Two hinges carry the door of an outdoor panelboard, and each joins two identical leaves, one turned over against the other, so 12,000 leaves are needed a year. One leaf lies on the cover's front face and one on the door's, which are level when shut; the cover's opening ends 1.5 mm to the door's side of the hinge axis, and the pin is 4 mm thick and 51 long, with a 4.3 knurl over 10 mm at one end that must grip in the cover's leaf while the door's leaf turns freely. Opened through 180°, the door must lie flat above cover screws that stand 8.1 high; shut, its gasket pulls on each hinge with about 46 N, and the hinge also earths the door.

At 12,000 a year this leaf earns a progressive die, which trims and curls it from 2 mm DC01. It is painted with cover or door, but the bore is masked to keep the earth path bare.

Each leaf has two knuckles 12.45 long, placed so that a second leaf, turned over, fills the spaces with 0.4 to spare. One tool therefore makes both halves.

The bore is 4.2: the 4 mm pin turns in it and the 4.3 knurl bites. With 2 mm of metal round it, the knuckle's radius is 4.1. The open door then stands 2 × 4.1 = 8.2 off the cover, just over the 8.1 screw heads.

The leaf runs 22 from the axis. Even with the lever taken to its far end and only the knuckles' width counted, 46 × 22 / (24.9 × 2² / 6) = 61 MPa, which soft steel bears.

The part in CadQuery (millimetres):

```python
"""Cover leaf. Two knuckles curled three quarters round the y axis; the leaf runs along +x beneath them."""

import math

import cadquery as cq

PLATE = 2
HINGE_L = 51
HINGE_PIN = 4
HINGE_LEAF = 22
HINGE_PLAY = 0.1
KNUCKLE_GAP = 0.4
KNUCKLE_R = HINGE_PIN / 2 + HINGE_PLAY + PLATE

r, knuckle = KNUCKLE_R, (HINGE_L + KNUCKLE_GAP) / 4
bore = r - PLATE
c = math.sqrt(0.5)

leaf = (
    cq.Workplane("XZ")
    .moveTo(0, -r)
    .lineTo(HINGE_LEAF, -r)
    .lineTo(HINGE_LEAF, -bore)
    .lineTo(0, -bore)
    .threePointArc((-bore * c, bore * c), (bore, 0))
    .lineTo(r, 0)
    .threePointArc((-r * c, r * c), (0, -r))
    .close()
    .extrude(HINGE_L / 2, both=True)
)
gaps = (
    cq.Workplane("XY")
    .pushPoints([(0, knuckle / 2), (0, -1.5 * knuckle)])
    .box(2 * r + 1, knuckle + KNUCKLE_GAP, 3 * r)
)

result = leaf.cut(gaps)
```
